Dust must not leak past the lid of a robot vacuum's bin while the fan sucks on it, yet the owner has to open that lid by hand every few days. This is the seal between the two. From the lid's underside a spigot of 95 x 44.5 mm, with 0.5 mm corners, reaches 3.5 mm down into the bin. The bin's opening is 99 x 48.5 mm with 2.5 mm corners, and its walls close in by 0.6° going down. Both are clear polycarbonate and get rinsed with water. The seal may not hang below the spigot, and must stay with the lid. The owner lifts the full bin out of the robot by finger grips in this lid, so the seal must also hold the two together. Make 200,000 a year.

The gap between spigot and wall is 2 mm all round. I fill it with TPE moulded straight onto the polycarbonate lid: it can't be lost at the sink, and nobody has to fit a loose ring.

In section it is 3 mm high: a straight band of 1 mm at the lid's underside, which stands 0.2 mm beyond the bin's wall, and below it a wedge that tapers in by 12°. The lower edge therefore enters freely, with about 0.2 mm to spare, and only the upper 2 mm or so is squeezed. That gives a continuous line of contact without a hard push. TPE of 40 Shore A (about 1.7 MPa), squeezed by 7% on average over a height of 2 mm and a length of 290 mm, presses on the wall with some 70 N, of which the wedge bears about 25 N. With friction of 0.5 and the slope of the wedge, the lid goes in at about 40 N. Pressed down one end at a time, with the bin on a table, it needs about half of that. On the way out the slope helps: 35 N of friction less some 5 N leaves a pull of about 30 N, which is firm but can be done by hand.

The straight band is there because the bin hangs from this seal when it is lifted out. Full, it weighs about 3 N, and the foam gasket that leans on its side (1100 mm² at about 20 kPa, friction 0.5) drags with another 11 N. The chassis rib that takes the gasket's 22 N on the far side (friction 0.3) adds 7 N. The sponge collar of the brush inlet leans on the bin's front with some 3 N (400 mm² at about 7 kPa), and with the ribs behind the bin that adds 2 N, which makes 23 N in all. A plain wedge doesn't suit both hands and bin. With 0.45 mm at the top it would hold 35 N, but take a push of 75 N. With 0.25 mm it would touch over a height of 1.2 mm, squeezed by 6%, and the push would be only about 25 N, but the lid would come off at about 11 N and leave the open bin in the robot. The band has no slope that pushes the lid out, so it holds more for the same push.

With 0.05 mm less squeeze the seal holds only about 22 N, and the bin may stay behind in the robot. The seal's cavity therefore gets its last cut when the first bins have been measured.

The seal is 2.2 mm thick at the top, so the squeeze is under a tenth of its thickness. The outer corners are rounded to about 2.7 mm, which keeps the squeeze even round the bends.

CAD program (build123d, mm):

```python
"""Bin seal, drawn where it sits in the robot: z is up, the lid's underside is at z = 88, and the bin's middle is at x = -12.5, y = -19.25."""

from build123d import *

DRAFT = 0.6
BIN_X = (-65, 40)
BIN_Y = (-46.5, 8)
BIN_Z = (32, 88)


def rect(x0, x1, y0, y1, r=0):
    with BuildSketch() as s, Locations(((x0 + x1) / 2, (y0 + y1) / 2)):
        RectangleRounded(abs(x1 - x0), abs(y1 - y0), r) if r else Rectangle(abs(x1 - x0), abs(y1 - y0))
    return s.sketch


def faces_of(sketches):
    return [f for s in (sketches if isinstance(sketches, list) else [sketches]) for f in s.faces()]


def prisms(sketches, z0, z1, lean=DRAFT, on=Plane.XY):
    """Each face of the sketches, extruded from z0 to z1 above the plane and drafted to narrow toward z1 (to widen, if lean is negative)."""
    made = []
    for face in faces_of(sketches):
        with BuildPart() as p:
            extrude(Pos(0, 0, z0) * face, abs(z1 - z0), dir=(0, 0, z1 - z0))
            if lean:
                draft(p.faces().sort_by(Axis.Z)[1:-1], Plane.XY.offset(z0), lean if z1 > z0 else -lean)
        made.append(on.location * p.solid())
    return made


def pad(sketches, z0, z1, lean=DRAFT, on=Plane.XY):
    add(prisms(sketches, z0, z1, lean, on))


def pocket(sketches, z0, z1, lean=DRAFT, on=Plane.XY):
    add(prisms(sketches, z0, z1, lean, on), mode=Mode.SUBTRACT)


def bin_mouth(grow):
    return rect(BIN_X[0] - grow, BIN_X[1] + grow, BIN_Y[0] - grow, BIN_Y[1] + grow, 5.5 + grow)


BOX_WALL = 3
SEAL_T = 2
SEAL_SQUEEZE = 0.2
SEAL_BAND = 1  # straight, so that it holds the bin without pushing the lid out
wall = lambda t: bin_mouth(-BOX_WALL - t)
z = BIN_Z[1]

with BuildPart() as p:
    pad(wall(-SEAL_SQUEEZE), z, z - SEAL_BAND, 0)
    pad(wall(-SEAL_SQUEEZE), z - SEAL_BAND, z - 3, 12)
    pocket(wall(SEAL_T), z, z - 3)

result = p.part
```
